Bearing for a camera hood that tilts 60 degrees, slowly, on a fixed stainless shaft under water.

- Shaft: 11.98 mm across, ground.
- The hood is nylon. Each of its two ears has a reamed 16 mm bore, from 33 to 43 mm off the robot's centreline.
- A fixed collar, with a flat face 21 mm across, begins at 48 mm. The hood must locate sideways against it with about 0.3 mm of play.
- Someone may lift the robot's nose by the hood: 230 N over both bearings.
- It runs in silty salt water without grease, from -5 to 40 °C.
- It must stay in the hood when the shaft is drawn out.
- 120 a year.

No grease and salt water point to a plastic that slides on stainless steel and hardly swells, so the bush is acetal. It is turned, bored and parted from rod, then faced.

The body is 16.08 mm across and 10 mm long, a press fit of 0.08 mm that holds it in the ear. Pressing can close the bore by up to as much. The bore is therefore made 12.1, and at least 0.04 mm of clearance remains on the shaft.

A 19 mm flange fills the space outside the ear. It is 4.7 mm thick and ends at 47.7 mm, which gives the 0.3 mm of side play, and its whole face lies on the collar's flat. The bore runs through the flange too, so 14.7 mm of length carries the load: 115 N / (12 x 14.7) = 0.65 MPa, which is light for acetal.

The part in FreeCAD (millimetres):

```python
"""Hood bush."""

import FreeCAD as App
import Part
from FreeCAD import Vector

EDGE = 0.5  # lead-in on shafts and bores
PRESS = 0.08


def stepped(z, *steps, edge=EDGE, bore=False):
    """Corners (diameter, z) of a row of steps (diameter, length) from z on, with every outer edge chamfered."""
    way, corners = -1 if bore else 1, []
    for k, (d, length) in enumerate(steps):
        drop = [way * (d - steps[j][0]) / 2 if 0 <= j < len(steps) else 2 * edge for j in (k - 1, k + 1)]
        first, last = [min(edge, round(0.5 * v, 2)) if v > 0 else 0 for v in drop]
        corners += [(d - 2 * way * first, z), (d, z + first)] if first else [(d, z)]
        z += length
        corners += [(d, z - last), (d - 2 * way * last, z)] if last else [(d, z)]
    return corners


SHAFT_D = 12
HOOD_HALF = 43
EAR_X = 33
BUSH_D = 16
BUSH_FLANGE = 19
COLLAR_X = 48
BUSH_OUTSIDE = stepped(EAR_X, (BUSH_D + PRESS, HOOD_HALF - EAR_X), (BUSH_FLANGE, COLLAR_X - HOOD_HALF - 0.3))
BUSH_INSIDE = stepped(EAR_X, (SHAFT_D + 0.1, COLLAR_X - EAR_X - 0.3), edge=0.3, bore=True)


def section(outside, inside):
    """Half section of a turned piece from corners (diameter, z)."""
    corners = list(outside) + list(reversed(inside))
    points = [Vector(d / 2, 0, z) for d, z in corners]
    return Part.Face(Part.makePolygon(points + points[:1]))


bush = section(BUSH_OUTSIDE, BUSH_INSIDE).revolve(Vector(0, 0, 0), Vector(0, 0, 1), 360)

result = bush
Part.show(result)
```
